A settling tank needs a partition between its dirty and its clean side. A pump sends up to 160 l/min through a filter into the clean side, and what isn't used must spill back at a level of 1,780 mm.

All heights are above the hall floor. The tank is 1,124 mm wide inside. Where the partition stands, the tank's floor is at 642 mm and the underside of its deck at 1,852 mm. Floor, walls and deck are 304. Two ribs of 40 mm tube cross the tank against the partition's dirty side, centred at 1,050 and 1,480 mm.

The worst case is a full clean side against an empty dirty one. The only drain is on the dirty side, yet both sides must empty through it. The water is below 40 °C and holds rust inhibitor. Quantity: 20 a year.

This is a flat sheet of 304, 1,124 × 1,210 × 3 mm, cut by laser and welded to floor, walls and deck. It needs no folds, because the two ribs back it.

The lowest field, from the floor to the first rib, spans 388 mm. With the other side empty it sees at most 0.0112 · 388²/(2 · 3²) = 94 MPa. In 2 mm sheet it would be about 210 MPa, which is the yield.

A notch 800 mm wide is open from 1,780 mm to the top edge. At 160 l/min the water stands (0.00267/(1.84 · 0.8))^⅔ = 0.015 m over its edge, and the notch is 72 mm deep. The strips beside it reach up to the deck.

A Ø10 hole, 15 mm above the lower edge, empties the clean side down to its last 10 mm. At full head it passes only 0.62 · 78.5 mm² · 4.7 m/s, or 14 l/min, so the level holds.

CAD program (FreeCAD, mm):

```python
"""Weir."""

import math
import FreeCAD as App
import Part
from FreeCAD import Vector

TANK_T, TANK_X0, TANK_Y0, TANK_W, TANK_L = 3, 15, 15, 1130, 1600
TANK_X1 = TANK_X0 + TANK_W
TANK_XM, TANK_YM = TANK_X0 + TANK_W / 2, TANK_Y0 + TANK_L / 2
SILL_Z = 700
KEEL_Z = 608
LID_Z = 1860
LID_T = 8
WEIR_Y = 1050
WEIR_TOP = 1780
KEEL_T = 5
BACK = Vector(0, 1, 0)

FLOOR_END_Z = SILL_Z + 6

slope = (FLOOR_END_Z - KEEL_Z) / (TANK_L / 2 - TANK_T)
foot = KEEL_Z + slope * (WEIR_Y + TANK_T - TANK_YM) + KEEL_T * math.hypot(1, slope)

plate = Part.makeBox(TANK_W - 2 * TANK_T, TANK_T, LID_Z - LID_T - foot, Vector(TANK_X0 + TANK_T, WEIR_Y, foot))

notch = Part.makeBox(800, TANK_T, 200, Vector(TANK_XM - 400, WEIR_Y, WEIR_TOP))
notch = notch.makeFillet(20, [e for e in notch.Edges if e.BoundBox.YLength > TANK_T / 2])

drain = Part.makeCylinder(10 / 2, TANK_T, Vector(TANK_XM, WEIR_Y, foot + 15), BACK)  # the clean side drains through it

result = plate.cut(notch).cut(drain)
Part.show(result)
```
